This nut closes the two hand clamps of a cymbal arm, so 12,000 are needed a year. It runs on a greased M6 bolt and presses on a 12 mm washer; the bolt's end stands 7.4 mm above the washer in one clamp and 13.9 mm in the other. In the second clamp the washer lies in a round pocket 14 mm across, and the clamp's top beside it stands 4.9 mm above the washer. A player must reach 1.9 N m with bare fingers, which pulls 1.9 kN, and no bolt end may stick out. The nut is in full view beside chromed fittings.

Fingers set the span. At 43 mm across the wings, 1.9 N m takes a pair of 44 N forces at the tips. The wings are 5 mm thick; 44 N on a 14.5 mm arm bends the 11 mm high root to about 14 MPa, which die-cast zinc carries easily.

The foot is 12 mm across to enter the 14 mm pocket. The wings start 5.5 mm up, so they clear the clamp's top by at least 0.6 mm, and their undersides rise to 7.5 mm at the tips. The nut is 17 mm tall: 13 mm of thread, then a recess 9 mm across and 4 mm deep that hides the longer bolt end.

Casting gives the wings and their 18 mm blends into the hub in one shot. The hole is cored, drilled and tapped, and the nut is polished and chromed with its thread masked.

The model, in FreeCAD:

```python
"""Wing nut."""

import math

import FreeCAD as App
import Part
from FreeCAD import Vector

PITCH = {3: 0.5, 5: 0.8, 6: 1, 8: 1.25, 10: 1}  # thread pitch by diameter: coarse, but for M10, which is fine
WING_SPAN, WING_T, NUT_H, HUB_D, NUT_FOOT_D, WING_ROOT_Z, WING_TIP_Z, WING_DROP = 43, 5, 17, 14, 12, 5.5, 7.5, 2
NUT_RECESS_D, NUT_RECESS = 9, 4


def arc(center, start, end):
    middle = (start - center) + (end - center)
    middle.normalize()
    return Part.Arc(start, center + middle * (start - center).Length, end).toShape()


def wing_nut_side(thread):
    tip, core, recess = WING_SPAN / 2, (thread - PITCH[thread]) / 2 - 0.4, NUT_RECESS_D / 2
    points = [Vector(x, 0, z) for x, z in (
        (recess + 0.15, NUT_H), (recess, NUT_H - NUT_RECESS), (core, NUT_H - NUT_RECESS), (core + 0.25, 0),
        (NUT_FOOT_D / 2, 0), (HUB_D / 2 - 0.6, WING_ROOT_Z), (tip, WING_TIP_Z), (tip, NUT_H - WING_DROP))]
    corner = 2.5

    # the crest leaves the recess along (1, -0.05) and runs to the wing tip
    inward = Vector(-0.05, 0, -1)
    inward.normalize()
    chord = points[-1] - points[0]
    crest_r = chord.Length ** 2 / (2 * chord.dot(inward))
    crest_center = points[0] + inward * crest_r

    # rounded corners of the wing tip
    x = tip - corner
    root = points[5]
    slope = math.atan2(WING_TIP_Z - root.z, tip - root.x)
    low = Vector(x, 0, root.z + (x - root.x) * math.tan(slope) + corner / math.cos(slope))
    low_start = low + Vector(math.sin(slope), 0, -math.cos(slope)) * corner
    low_end = Vector(tip, 0, low.z)
    high = Vector(x, 0, crest_center.z + math.sqrt((crest_r - corner) ** 2 - (x - crest_center.x) ** 2))
    high_start = Vector(tip, 0, high.z)
    high_end = crest_center + (high - crest_center) * (crest_r / (crest_r - corner))

    return Part.Face(Part.Wire([
        *Part.makePolygon([*points[:6], low_start]).Edges,
        arc(low, low_start, low_end),
        Part.LineSegment(low_end, high_start).toShape(),
        arc(high, high_start, high_end),
        arc(crest_center, high_end, points[0]),
    ]))


def wing_nut_plan():
    hub, half, end, blend, z = HUB_D / 2, WING_T / 2, WING_SPAN / 2 + 1, 18, -1
    blend_y = half + blend
    blend_x = math.sqrt((hub + blend) ** 2 - blend_y ** 2)
    hub_x, hub_y = blend_x * hub / (hub + blend), blend_y * hub / (hub + blend)
    edges = []
    for s in (1, -1):
        hub_start, hub_end = Vector(-s * hub_x, s * hub_y, z), Vector(s * hub_x, s * hub_y, z)
        wing_start, wing_end = Vector(s * blend_x, s * half, z), Vector(s * blend_x, -s * half, z)
        edges += [
            arc(Vector(0, 0, z), hub_start, hub_end),
            arc(Vector(s * blend_x, s * blend_y, z), hub_end, wing_start),
            *Part.makePolygon([
                wing_start, Vector(s * end, s * half, z), Vector(s * end, -s * half, z), wing_end]).Edges,
            arc(Vector(s * blend_x, -s * blend_y, z), wing_end, Vector(s * hub_x, -s * hub_y, z)),
        ]
    return Part.Face(Part.Wire(edges))


def cast_wing_nut(thread):
    def on_wing_outline(e):
        middle = e.getParameterByLength(e.Length / 2)
        mid = e.valueAt(middle)
        return (mid.z > WING_ROOT_Z + 0.1 and abs(mid.y) > WING_T / 2 - 0.1 and abs(e.tangentAt(middle).z) < 0.99
                and math.hypot(mid.x, mid.y) > HUB_D / 2 - 0.1)

    body = wing_nut_side(thread).revolve(Vector(0, 0, 0), Vector(0, 0, 1), 360)
    body = body.common(wing_nut_plan().extrude(Vector(0, 0, NUT_H + 2)))
    return body.makeFillet(0.6, [e for e in body.Edges if on_wing_outline(e)])


thread = 6

result = cast_wing_nut(thread).cut(Part.makeCylinder(thread / 2, NUT_H + 2, Vector(0, 0, -1))).removeSplitter()
Part.show(result)
```
